- Job: closes the rear of a vanity drawer and holds it down on its two runners.
- Datum: middle of the drawer's width, at the underside of its bottom panel; z up.
- Sides: inner faces at x = ±111, each with a rebate 7 mm deep and 15 mm wide at its end. Their top edges are at z = 87.
- Bottom panel: 6 mm thick. It reaches 4.6 mm past the back's inner face.
- The runners' moving rails pass below z = 0, under the back.
- Each runner has a hook pin, 5 mm thick, that enters 8 mm from behind at x = ±104, z = 11.
- Load: a child pulling 400 N down on the knob lifts the rear with about 45 N, shared by two hooks.
- Damp air; 8,000 a year.

The runners must pass underneath, so the board stops at the level of the drawer bottom instead of reaching down with the sides. That makes it 87 mm high. At 236 mm long and 15 mm thick it fills the two side rebates.

A rebate along the lower inner edge, 5 mm deep and 6 mm high, takes the end of the bottom panel with 0.4 mm to spare. The panel can slide in from behind before the back closes the box.

Two 6 mm holes, 10 mm deep, receive the hooks with 0.5 mm of play all round. They end level with the rebate and leave 8 mm of wood beneath. Each hook bears on that wood with only about 23 N.

Plywood suits this, as its crossed plies resist splitting below the holes. The router cuts outline and rebate, and the hook holes are bored afterwards.

The model, in CadQuery:

```python
"""Drawer back. Its outer face, with the hook holes, is at y = 0; the plane named outer_face is the level one of the underside, with its origin on the inner face, at y = -15."""

import cadquery as cq

BAY = 264
BOX_T = 15
BOX_H = 100
BOX_Z = 14
RUNNER_ROOM = 21
BOX_PLAY = RUNNER_ROOM - BOX_T
BOX_W = BAY - 2 * BOX_PLAY
REBATE = 7
GROOVE = 5
GROOVE_Z = 13
BOTTOM_T = 6
END_L = BOX_W - 2 * (BOX_T - REBATE)
BOTTOM_Z = BOX_Z + GROOVE_Z
HOOK_D, HOOK_DEPTH, RUNNER_X, HOOK_Z = 6, 10, RUNNER_ROOM + 7, BOTTOM_Z + 11
SIDES = (-1, 1)

outer_face = cq.Workplane("XY", origin=(0, -BOX_T, 0))
rebate = outer_face.box(END_L, GROOVE, BOTTOM_T, centered=(True, False, False))

back = (
    outer_face.box(END_L, BOX_T, BOX_H - GROOVE_Z, centered=(True, False, False))
    .cut(rebate)
    .faces(">Y")
    .workplane(origin=(0, 0, 0))
    .pushPoints([(s * (BAY / 2 - RUNNER_X), HOOK_Z - BOTTOM_Z) for s in SIDES])
    .hole(HOOK_D, HOOK_DEPTH)
)

result = back
```
